Two energy chains end at the lifting mast of a travelling carriage, and both need a place to be fixed beside it. Dimensions: x from the mast's centreline, z down from its top. The mast is 160 wide, and its flat back has M6 threads at x = 65, z = 50 and 110. A hood covers the back up to x = 42.

- The first chain's folded arm lies on your part's rear face, with M6 × 10 screws through 4 mm of sheet at x = 100, z = 150 and 182.
- The second chain's end link, 60 wide, lies on the front face. It covers x = 84 to 144 down to z = 310, with M5 screws from the front at x = 90 and 138, z = 302.
- An M6 earth stud goes through at x = 130, z = 50.

In an emergency stop the first chain pulls 200 N along x, 134 mm behind the part. Indoor use; 12 a year.

All the fixing points lie in one plane, so this is a flat plate. It is laser-cut from 6 mm S235 and painted, except where it lies on the mast and, on both faces, in a circle of 16 mm round the earth stud's hole. The carriage is earthed through these places, and paint would insulate them. It reaches from x = 48, 6 mm clear of the hood, to x = 148, just past the second chain's end link, and from z = 10 to 314. Of its 100 mm width, 32 overlap the mast.

Three 6.6 mm holes pass the two mast screws and the earth stud. The arm and the end link are screwed from opposite faces, so their holes are tapped in the plate, two M6 and two M5; no nuts have to be held behind it. An M6 × 10 screw leaves exactly 6 mm for the thread.

The chain's pull bends the plate with 200 × 0.134 = 27 N·m. If only half its height works, that is 30 MPa at the mast's edge.

The part in build123d (millimetres):

```python
"""Chain plate. x counts from the mast's centreline, y upward with the mast's top at 1150; the front face is at z = 0."""

from build123d import *

Y = Vector(0, 1, 0)
Z = Vector(0, 0, 1)
CLEAR = {4: 4.5, 5: 5.5, 6: 6.6, 8: 9, 10: 11, 12: 13.5, 16: 17.5}  # ISO 273, medium


def grid(us, vs):
    return [(u, v) for u in us for v in vs]


def pair(half, middle=0):
    return middle - half, middle + half


BOOM_Z = 1860
BEAM_W = 150
BEAM_FACE = BEAM_W / 2
PARKED_X = -415
STRIP_T = 8
BED_T = 2
STRIP_FACE = BEAM_FACE + STRIP_T + BED_T
SIZE_20 = dict(w=20, h=17.5, screw=5, sink=(9.5, 8.5), top=30, block=(77.5, 44), holes=(36, 32), deep=6, under=4.6)  # HGR20, HGH20CA
PLATE_T = 15
PLATE_Y = STRIP_FACE + SIZE_20["top"]
MAST_Y = PLATE_Y + PLATE_T
LIFT_CHAIN_X = 114
LIFT_CHAIN_Z = (885, 1125)
LIFT_CHAIN_R, LIFT_CHAIN_Y = 150, MAST_Y + 32.5  # the second chain's bend radius, and the middle of its fixed run
LIFT_CHAIN = dict(name="lift link", pitch=80, links=13, w=60, h=50, plate=2.5, foot=7.5, screw=5, u=Z, v=Y, bulge=LIFT_CHAIN_R, sag=0, limit=32, stop=10,
                  start=Vector(PARKED_X + LIFT_CHAIN_X, LIFT_CHAIN_Y, BOOM_Z + LIFT_CHAIN_Z[0]),
                  end=Vector(PARKED_X + LIFT_CHAIN_X, LIFT_CHAIN_Y + 2 * LIFT_CHAIN_R, BOOM_Z + LIFT_CHAIN_Z[1]))
CHAIN_POST = 12


def end_holes(chain):
    """How far an end link's two screws lie from its pin, and from its middle."""
    return chain["h"] / 2 + CHAIN_POST, chain["w"] / 2 - CHAIN_POST / 2


LIFT_ANCHOR_SPOTS, LIFT_DRIVER_SPOTS = (grid(pair(end_holes(LIFT_CHAIN)[1], LIFT_CHAIN_X), [z - end_holes(LIFT_CHAIN)[0]]) for z in LIFT_CHAIN_Z)
CHAIN_PLATE_X, CHAIN_PLATE_Z, CHAIN_PLATE_T = (48, 148), (836, 1140), 6
CHAIN_PLATE_SPOTS, CARRIAGE_EARTH = grid([65], (1040, 1100)), (130, 1100)
ARM_SPOTS = grid([100], (968, 1000))


def rectangle(us, vs, r=0, mode=Mode.ADD):
    with Locations((sum(us) / 2, sum(vs) / 2)):
        size = abs(us[1] - us[0]), abs(vs[1] - vs[0])
        RectangleRounded(*size, r, mode=mode) if r else Rectangle(*size, mode=mode)


def circles(spots, d, mode=Mode.SUBTRACT):
    with Locations(*spots):
        Circle(d / 2, mode=mode)


with BuildPart() as part:
    with BuildSketch():
        rectangle(CHAIN_PLATE_X, CHAIN_PLATE_Z, 6)
        circles([*CHAIN_PLATE_SPOTS, CARRIAGE_EARTH], CLEAR[6])
        circles(ARM_SPOTS, 6)
        circles(LIFT_ANCHOR_SPOTS, LIFT_CHAIN["screw"])
    extrude(amount=CHAIN_PLATE_T)

result = part.part
```
